The front suspension arms of our 1/10 buggy swing on two 3 mm hinge pins. Their rear ends sit in the gearbox; please design the piece that holds both front ends.

Measure x from the car's centre plane and z up from the floor under the piece.

- Pins: x ±18, z 4, running fore and aft. Their 5 mm heads bear on the front of your piece.
- Gearbox nose: a flat face 23 mm wide, from z 2.5 to 16, with pilot holes for 2.9 mm tapping screws at x ±8.5, z 10.5. The arms end 0.3 mm behind this face.
- Room: 10 mm ahead of the nose; nothing may touch the floor.

In a hard landing each pin pushes with about 140 N: 114 N outward and 80 N down. It works in grit and wet. We need 20,000 a year.

The two outward pushes oppose each other, so a flat plate across the nose takes them within itself, and only the downward 80 N a side reaches the screws. That suits sheet metal: 5052-H32 aluminium, 2 mm thick, pierced and blanked in one die and tumbled to take off the burr. It resists wet without a coating.

All four holes are 3.2 mm, for the 3 mm pins and for the screws. Under 140 N a pin presses on its hole with 140/(3 x 2) = 23 MPa, which is little for this alloy.

The plate is about 45 mm wide and starts 0.2 mm above the floor. That leaves 2.2 mm of metal under each pin hole, just over one sheet thickness, which the piercing punch needs. From the pins the outline narrows upward to the nose, where the screws are. The flat back also stops the arms from sliding forward.

The part in OpenSCAD (millimetres):

```openscad
// Brace, drawn flat: y is the height, with the floor at y = 25, and z runs forward from the gearbox nose.

$fn = 96;

CLEAR = 3.2;
SIDES = [1, -1];
FLOOR_TOP = 25;
BRACE_T = 2;
BRACE_SCREW = [8.5, 35.5];
FRONT_PIN = [18, 29];
eps = 0.01;

// A whole outline from its half at +x.
function mirrored(half) = concat(
    half,
    [for (i = [len(half) - 1 : -1 : 0]) let (p = half[i]) if (p[0] != 0) [-p[0], p[1], p[2]]]
);

function xy(p) = [p[0], p[1]];
function unit(v) = v / norm(v);

// The arc of radius r that rounds corner p, on the way from a to b.
function corner_arc(a, p, b, r) =
    let (
        u = unit(a - p),
        v = unit(b - p),
        half_angle = acos(u * v) / 2,
        centre = p + unit(u + v) * r / sin(half_angle),
        start = p + u * r / tan(half_angle) - centre,
        start_angle = atan2(start[1], start[0]),
        sweep = sign(cross(v, u)) * (180 - 2 * half_angle),
        steps = ceil(abs(sweep) * $fn / 360)
    )
    [for (i = [0 : steps])
        let (t = start_angle + sweep * i / steps)
        centre + r * [cos(t), sin(t)]];

// Each corner is [x, y, radius]
BRACE_OUTLINE = mirrored([
    [23, FLOOR_TOP + 0.2, 3.5],
    [22, 34, 4],
    [12, 39.5, 1],
    [11.5, 42, 1],
    [8, 42, 1],
    [7, 40, 1]
]);
BRACE_HOLES = [for (p = [FRONT_PIN, BRACE_SCREW], s = SIDES) [s * p[0], p[1]]];

module rounded_polygon(outline) {
    n = len(outline);
    polygon([
        for (i = [0 : n - 1])
            each corner_arc(
                xy(outline[(i + n - 1) % n]),
                xy(outline[i]),
                xy(outline[(i + 1) % n]),
                outline[i][2]
            )
    ]);
}

module holes() {
    for (p = BRACE_HOLES)
        translate([p[0], p[1], -eps])
            cylinder(d = CLEAR, h = BRACE_T + 2 * eps);
}

module brace() {
    difference() {
        linear_extrude(BRACE_T)
            rounded_polygon(BRACE_OUTLINE);
        holes();
    }
}

brace();
```
